A vertical shaft turns the syringe holder of a glue robot and hangs out of the head's underside. Heights are from the underside of its lower bearing.

- Two ball bearings, 12 mm bore and 8 mm wide, at 0 to 8 and 37.5 to 45.5, with a loose spacer between them.
- Above them come a 9 mm spacer, a 1.2 mm home flag that must keep its angle, and an M12 x 1 nut 6 mm high. The stack has to be clamped as one.
- A motor coupling, 8 mm bore and 12.5 mm deep, starts at 63.
- The holder's clamp grips from -115 to -145. Its bore will suit the shaft; its cap has a flat web that must fix the holder's angle.
- The cover's slot is 19 mm wide.
- Loads: 20 N hanging, 0.45 N m, and 10 N sideways at the lower end with 0.06 mm of bending at most.
- Exposed to glue and solvent.
- 200 a year.

Sideways bending decides the exposed diameter. At 14 mm, 10 N at the lower end bends the shaft about 0.045 mm: 0.03 in the overhang and the rest between the bearings. It also leaves a 1 mm shoulder under the 12 mm bearing, against which the nut clamps both inner rings, the spacers and the flag.

I turn it from 303 stainless, which withstands the solvents and cuts well. It is 220 mm long. Both bearing seats, the thread and the 8 mm stub are turned in one chucking so that they run true to each other. The seats are 12.01 mm, a light press. A 10.2 mm relief separates them from the thread.

Two flats are then milled on the same side. The lower one, 2 mm deep and 30.5 mm long, takes the clamp's web; the upper one, across the thread, sets the home flag. The holder and the flag therefore always keep the same angle to each other. The shaft is passivated.

The part in FreeCAD (millimetres):

```python
"""R shaft. z = 0 is 3 mm below the underside of the lower bearing."""

import FreeCAD as App
import Part
from FreeCAD import Vector

LEAD_IN = 0.5
Z_TRAVEL = 100
Z_UP = 20
HEAD_Z = 401
Z_RAIL_Z = 109
SLIDE_BLOCKS_Z = 52
SLIDE_Z = Z_RAIL_Z + Z_TRAVEL / 2 - Z_UP - SLIDE_BLOCKS_Z
R_BEARING = (12, 28, 8)
HOUSING_H = 50
HOUSING_LIP = 3
TOP_SPACER_L = 9
WAVE_SPRING = (22, 27.5, 1.5)
BEARINGS_TOP = HOUSING_H - WAVE_SPRING[2]
R_FLAG_Z = BEARINGS_TOP + TOP_SPACER_L
FLAG_FLAT = 5.2
SHAFT_D, SHAFT_THREAD_END, SHAFT_STUB_D, SHAFT_TOP = 14, 65, 8, 78
HOLDER_Z, SHAFT_GRIP, SHAFT_FLAT = 376, 30, 5
SHAFT_END = HOLDER_Z - SHAFT_GRIP - HEAD_Z - SLIDE_Z


def block(xs, ys, zs):
    return Part.makeBox(xs[1] - xs[0], ys[1] - ys[0], zs[1] - zs[0], Vector(xs[0], ys[0], zs[0]))


def span(size, middle=0):
    return middle - size / 2, middle + size / 2


def turned(corners):
    """A body of revolution about Z from (radius, z) corners."""
    points = [Vector(radius, 0, z) for radius, z in corners]
    profile = Part.Face(Part.makePolygon(points + points[:1]))
    return profile.revolve(Vector(0, 0, 0), Vector(0, 0, 1), 360)


SHAFT_SEAT_D = R_BEARING[0] + 0.01  # k6
SHAFT_THREAD_D = 12
SHAFT_THREAD_CHAMFER = 0.7
SHAFT_FLAT_L, FLAG_FLAT_Z = SHAFT_GRIP + 0.5, R_FLAG_Z - 1.5
SHAFT_RELIEF = (R_FLAG_Z - 2.5, R_FLAG_Z - 0.5, 10.2)

r, seat, stub, (low, high, relief) = SHAFT_D / 2, SHAFT_SEAT_D / 2, SHAFT_STUB_D / 2, SHAFT_RELIEF
thread = SHAFT_THREAD_D / 2
shaft = turned([(0, SHAFT_END), (r - LEAD_IN, SHAFT_END), (r, SHAFT_END + LEAD_IN), (r, HOUSING_LIP), (seat, HOUSING_LIP), (seat, low), (relief / 2, low), (relief / 2, high), (thread, high),
                (thread, SHAFT_THREAD_END - SHAFT_THREAD_CHAMFER), (thread - SHAFT_THREAD_CHAMFER, SHAFT_THREAD_END), (stub, SHAFT_THREAD_END),
                (stub, SHAFT_TOP - LEAD_IN), (stub - LEAD_IN, SHAFT_TOP), (0, SHAFT_TOP)])
# The flats clock the home flag and the syringe holder
shaft = shaft.cut(block(span(SHAFT_D), (-r, -FLAG_FLAT), (FLAG_FLAT_Z, SHAFT_THREAD_END)))
shaft = shaft.cut(block(span(SHAFT_D), (-r, -SHAFT_FLAT), (SHAFT_END, SHAFT_END + SHAFT_FLAT_L)))

result = shaft
Part.show(result)
```
